Each folding propeller blade on the drone is clamped between two flat aluminium faces, 15 mm apart. Its root is 13 mm thick and round, with a 15.5 mm radius, and turns on a screw with an 8 mm shoulder. Design the piece that fills the gap above and below the root.

By hand the blade should fold smoothly, with a steady drag of about 1 N m and no play. In flight the root tries to tilt: most of the lift is balanced by the blade's outward pull, but I estimate that up to 11 N m remains. Your piece has to pass it to the aluminium.

The aluminium reaches 14 mm beyond the screw's axis at the hub's end. On the other side a block begins 16 mm from that axis. It gets wet with pesticide and nobody will grease it. There are two per blade and eight blades per aircraft, so 4,800 a year.

With 15 mm between the faces and a 13 mm root, each side leaves 1 mm, so the washer is cut from 1 mm sheet.

PTFE runs dry, doesn't mind pesticide and starts to slide without a jerk, which gives the even drag that folding by hand needs. Plain discs are laser-cut from sheet, and even 4,800 a year need no punch.

A large diameter resists the tilt best. 28 mm is the most that the aluminium supports at the hub's end, and it stays 2 mm clear of the block. With the 8.3 mm hole its section modulus is about 2,140 mm³. If one washer alone took the 11 N m, its edge would see about 5 MPa on top of the clamping pressure.

PTFE creeps under lasting load, so the drag should be checked at service and the nut tightened. The hole leaves 0.15 mm all round the shoulder, which keeps the washer centred without binding.

CAD program (build123d, mm):

```python
"""Thrust washer."""

import math
from build123d import *

PLATE = 3.04  # all sheet of the frame
BLADE_PIN = 8
THRUST_D = 28
THRUST_T = 1
BEND_R = 4


def blank_disc(d, holes):
    with BuildSketch() as disc:
        Circle(d / 2)
        for x, y, hole in holes:
            with Locations((x, y)):
                Circle(hole / 2, mode=Mode.SUBTRACT)
    return disc.face()


def allowance(angle, radius=BEND_R, thick=PLATE):
    """The flat length that a bend takes."""
    return math.radians(abs(angle)) * (radius + (0.38 if radius <= thick else 0.43 if radius <= 3 * thick else 0.5) * thick)


def flat_thrust_washer():
    """The blade's nut clamps the root between two of these, and their rims take the moment of its lift."""
    return blank_disc(THRUST_D, [(0, 0, BLADE_PIN + 0.3)])


flat = flat_thrust_washer()
thick = THRUST_T
bends = ()
radius = BEND_R

piece = Solid.extrude(flat, (0, 0, thick))
for start, side, angle in bends:
    length = allowance(angle, radius, thick)
    tab = piece.split(Plane((start, 0, 0), z_dir=(side, 0, 0)))
    tab = min(tab if isinstance(tab, list) else tab.solids(), key=lambda s: abs(s.center().Y))
    flap = tab.split(Plane((start + side * length, 0, 0), z_dir=(side, 0, 0)))
    hinge = Axis((start, 0, thick + radius if angle > 0 else -radius), (0, -side * math.copysign(1, angle), 0))
    knee = Solid.revolve(tab.faces().sort_by(Axis.X)[0 if side > 0 else -1], abs(angle), hinge)
    piece = piece.cut(tab).fuse(knee, flap.translate((-side * length, 0, 0)).rotate(hinge, abs(angle))).clean()

result = piece
```
